- Carries a forward-looking camera under the nose of a spraying drone.
- Datum: underside of the nose tray, midway between two 4 mm screw holes that stand 18 mm apart across the aircraft. The tray is 2 mm thick.
- Two 3 mm leads run from the camera's top through a 7 mm hole at the datum.
- Camera: sealed, 62 mm wide, 38 mm deep, 46 mm high, 75 g. The window in its front begins 19 mm below its top. Two M3 threads in its top, 54 mm apart. Its centre lies 6 mm ahead of the datum.
- A radar hangs just in front, from 20 to 60 mm ahead of the datum and down to 21 mm below the tray. It must not be touched or block the camera's view.
- Downwash, spray, hosing; hard landings at three times gravity.
- 1,000 a year.

The radar decides the shape. The camera's front stands 25 mm ahead of the datum and the radar's back only 20 mm, so the camera has to hang below, on a narrow neck.

- A hollow post, 37 × 27 mm at its foot, drops 48 mm. Its front stays 6.5 mm behind the radar, and the wider part begins 27 mm below it.
- There the post opens into a hood, 70 × 46 mm and 14 mm deep, set 6 mm forward. It covers the top 11.5 mm of the camera, ends 7.5 mm above the window, and keeps falling spray off the joint and the leads' exit. A hose from below can still drive water up the 1.5 mm gap round the camera; the camera's own sealing has to bear that.
- The leads run up inside the post, out of the spray.

PA6-GF30 is stiff enough at 2.5 mm walls for a 75 g camera. The whole part opens downward, so a simple two-part mould makes it, parting on the hood's rim, with draft on every wall. Two bosses inside the top, 7.4 mm wide with 2.95 mm holes, take tapping screws from above, so no inserts are needed. The camera's screws pass 3.4 mm holes in the hood's roof.

The part in FreeCAD (millimetres):

```python
"""Camera mount. A hollow post that widens into the camera's hood; its top is z = 0."""

import math

import FreeCAD as App
import Part
from FreeCAD import Vector

SIDES = (1, -1)
DOWN = Vector(0, 0, -1)


def centred(w, h, r, y, z):
    x0, x1 = -w / 2, w / 2
    y0, y1 = y - h / 2, y + h / 2

    def corner(cx, cy, angle):
        return Part.makeCircle(r, Vector(cx, cy, z), Vector(0, 0, 1), angle, angle + 90)

    return Part.Wire([
        corner(x1 - r, y1 - r, 0),
        Part.makeLine(Vector(x1 - r, y1, z), Vector(x0 + r, y1, z)),
        corner(x0 + r, y1 - r, 90),
        Part.makeLine(Vector(x0, y1 - r, z), Vector(x0, y0 + r, z)),
        corner(x0 + r, y0 + r, 180),
        Part.makeLine(Vector(x0 + r, y0, z), Vector(x1 - r, y0, z)),
        corner(x1 - r, y0 + r, 270),
        Part.makeLine(Vector(x1, y0 + r, z), Vector(x1, y1 - r, z)),
    ])


def prism(w, h, r, start, end, draft, y=0):
    """The rounded oblong from start to end along z; it leans in by the draft toward end."""
    lean = abs(end - start) * math.tan(math.radians(draft))
    return Part.makeLoft([
        centred(w, h, r, y, start),
        centred(w - 2 * lean, h - 2 * lean, r - lean, y, end),
    ], True, True)


def peg(d, x, start, end, draft):
    """A round peg from start down to end; it leans in by the draft toward end."""
    length = start - end
    lean = length * math.tan(math.radians(draft))
    return Part.makeCone(d / 2, d / 2 - lean, length, Vector(x, 0, start), DOWN)


camera_screws = [s * 9 for s in SIDES]
camera_neck, camera_hood = 48, 14

mount = prism(37, 27, 4, -camera_neck, 0, 1.5)
mount = mount.fuse(prism(70, 46, 7, -camera_neck - camera_hood, -camera_neck, 3, y=-6))
mount = mount.cut(prism(65, 41, 4.5, -camera_neck - camera_hood, -camera_neck - 2.5, 3, y=-6))
mount = mount.cut(prism(32, 22, 1.5, -camera_neck - 2.5, -2.5, 1.3))
for x in camera_screws:
    mount = mount.fuse(peg(7.4, x, -1, -14, 1))
    mount = mount.cut(peg(2.95, x, 0, -14, 0.55))
    mount = mount.cut(Part.makeCylinder(3.4 / 2, 5, Vector(x * 3, -6, -camera_neck + 1), DOWN))
mount = mount.cut(Part.makeCylinder(7 / 2, 5, Vector(0, 0, 1), DOWN))

result = mount.removeSplitter()
Part.show(result)
```
